- Holds a toothed pulley and its key on a motor shaft that points down, and keeps the belt from running off the lower side.
- Datum: the pulley's lower face, on the shaft's axis.
- Shaft: 14 mm, ends 1 mm below the datum, tapped M5, 11 mm deep.
- Pulley: 18 teeth, no flanges. The belt's back runs at 31 mm diameter round it.
- A sheet guard encloses the belt. Its floor lies 2 to 3 mm below the datum and is cut out round this part, 38 mm across. On the far side there is no floor; the guard's wall, 18.5 mm from the axis, ends 0.5 mm above the datum. Below is open air, where a fitter's hand may come.
- Speed: up to 6,400 rpm, with quick reversals.
- It comes off to inspect the belt.
- Quantity: 120 a year.

At 6,400 rpm, with a hand possibly near, the part must be round, smooth and balanced. That means a turned piece with one central screw and nothing on its rim. Aluminium keeps the inertia low for the reversals.

The diameter is 35 mm. It stands 2 mm beyond the belt's back all round, so it does the work of the missing flange. It leaves 1.5 mm to the guard's floor and 1 mm to the wall's radius on the far side, so it closes the underside without touching.

A recess, 14.05 mm wide and 1 mm deep, takes the shaft's end. It centres the cap and lets its face lie against the pulley. One M5 × 12 screw clamps it through a 3 mm web and has 9 mm of thread in the shaft.

The cap is 18 mm long, so it passes well through the guard's floor, and the screw's head sits deep in a 10 mm counterbore. The outer edge is bevelled by 1 mm. Taking out that one screw bares the pulley's end.

CAD program (build123d, mm):

```python
"""Pulley cap. It is screwed on the end of the motor's shaft, keeps pulley and key on it, and guides the belt; z = 0 lies against the pulley."""

from build123d import *

CLEAR = {3: 3.4, 4: 4.5, 5: 5.5, 6: 6.6, 8: 9, 12: 13.5}
LEAD_IN = 0.5  # chamfer on pilots, seats and shaft ends
PILOT_PLAY = 0.05
YOKE_BACK = 32
HOUSING_H = 39
DRIVE_Z = YOKE_BACK + HOUSING_H
MOTOR_SHAFT = 14
MOTOR_SHAFT_L = 30
BELT_Z = 53
PULLEY_FACE = 22
PULLEY_CAP_D, PULLEY_CAP_H, PULLEY_CAP_WEB, PULLEY_CAP_CBORE = 35, 18, 3, 10
PULLEY_Z = BELT_Z - PULLEY_FACE / 2


def revolved(*outline):
    """A turned body about z from (diameter, z) corners."""
    with BuildPart() as body:
        with BuildSketch(Plane.XZ):
            Polygon(*[(d / 2, z) for d, z in outline], align=None)
        revolve(axis=Axis.Z)
    return body.part


PULLEY_CAP_RECESS, PULLEY_CAP_BORE = PULLEY_Z + MOTOR_SHAFT_L - DRIVE_Z, MOTOR_SHAFT + PILOT_PLAY

head = -PULLEY_CAP_RECESS - PULLEY_CAP_WEB

result = revolved(
    (PULLEY_CAP_BORE, 0), (PULLEY_CAP_D - 2 * LEAD_IN, 0), (PULLEY_CAP_D, -LEAD_IN), (PULLEY_CAP_D, 1 - PULLEY_CAP_H), (PULLEY_CAP_D - 2, -PULLEY_CAP_H),
    (PULLEY_CAP_CBORE, -PULLEY_CAP_H), (PULLEY_CAP_CBORE, head), (CLEAR[5], head), (CLEAR[5], -PULLEY_CAP_RECESS), (PULLEY_CAP_BORE, -PULLEY_CAP_RECESS),
)  # fmt: skip
```
